- Job: the near one of two ears on a sliding carriage that hold the foot pin of a robot's arm. The other ear locates the arm sideways; this one must let its bearing float.
- Bearing: sealed, self-aligning, 80 mm outside and 28 wide, lying from 87.4 to 115.4 mm off the arm's middle plane. It is fitted from outside.
- Carriage: its flat top, to which the ear is welded, is 76 mm below the pin's axis.
- Neighbours: the arm's clamping sleeve turns up to 87.4 mm from the middle plane, and a fixed post starts at 125 mm, beside the bore: its nearest edge is 42.3 mm from the pin's axis.
- Load at the pin: 7 kN down and 8 kN either way along the travel, at every sack.
- Surroundings: cement and meal dust.
- Quantity: 60 a year.

Floating means a bore without shoulders and a slip fit: 80.02 mm, straight through, with a small lead-in on the outside. The ear is 25.4 mm thick, from 88.4 to 113.8 mm, so it clears the turning sleeve by 1 mm and the bearing's ring stands slightly proud on both faces.

The outline is a 56 mm radius round the pin, running down in straight flanks to a foot 124 mm long. That leaves 16 mm of metal round the bore. At the weld, 8 kN on a 76 mm lever gives 0.61 kN m, and the foot's section modulus is 65,000 mm³: 9 MPa, so S235 will do.

The blank is plasma-cut. The bore waits until the ear is welded to the carriage, because it must line up with the other ear, and is cut from outside, the way the bearing goes in. Tool and bearing pass the post's edge with about 2 mm to spare.

The part in build123d (millimetres):

```python
"""Carriage ear. The pin's axis is x = y = 0 and y is up; z runs outward from the ear's inner face, which is 88.4 from the arm's middle plane."""

import functools
import math
from build123d import *

T25 = 25.4
LEAD_IN = 0.5
SLIP = 0.02  # added to the bore, so that the bearing slides in it


def polar(r, angle):
    return r * math.cos(math.radians(angle)), r * math.sin(math.radians(angle))


def moved(point, length, angle):
    return shifted(point, polar(length, angle))


def shifted(point, by):
    return point[0] + by[0], point[1] + by[1]


CARRIAGE_TOP = -76
EAR_BEARING = (40, 80, 28)
EAR_R = 56
EAR_SEAT = EAR_BEARING[1] + SLIP
DOWN = (Align.CENTER, Align.CENTER, Align.MAX)
piece = functools.cache


def tangents(circles):
    """Start, end and heading of each straight of an outline that runs anticlockwise round circles (x, y, r); r < 0 is hollow."""
    runs = []
    for (x1, y1, r1), (x2, y2, r2) in zip(circles, circles[1:] + circles[:1]):
        heading = math.degrees(math.atan2(y2 - y1, x2 - x1) + math.asin((r1 - r2) / math.hypot(x2 - x1, y2 - y1)))
        runs.append((moved((x1, y1), r1, heading - 90), moved((x2, y2), r2, heading - 90), heading))
    return runs


def wrapped(circles):
    runs = tangents(circles)
    with BuildSketch() as sketch:
        with BuildLine():
            for (start, end, heading), following in zip(runs, runs[1:] + runs[:1]):
                Line(start, end)
                if math.dist(end, following[0]) > 1e-6:
                    TangentArc(end, following[0], tangent=polar(1, heading))
        make_face()
    return sketch.sketch


def on(z, points, way=1):
    """Places on the level z that look up, or down with way = -1."""
    return [Pos(x, y, z) * Rot(90 - 90 * way, 0, 0) for x, y in points]


def drilled(places, diameter, depth):
    with Locations(*places):
        Cylinder(diameter / 2, depth, align=DOWN, mode=Mode.SUBTRACT)


def seated(places, diameter, depth):
    """Bores with a lead-in."""
    drilled(places, diameter, depth)
    with Locations(*places):
        Cone(diameter / 2, diameter / 2 + LEAD_IN, LEAD_IN, align=DOWN, mode=Mode.SUBTRACT)


def ear_outline():
    return wrapped([(-62, CARRIAGE_TOP, 0), (62, CARRIAGE_TOP, 0), (0, 0, EAR_R)])


@piece
def make_carriage_ear():
    with BuildPart() as part:
        extrude(ear_outline(), T25)
        seated(on(T25, [(0, 0)]), EAR_SEAT, T25)
    return part.part


result = make_carriage_ear()
```
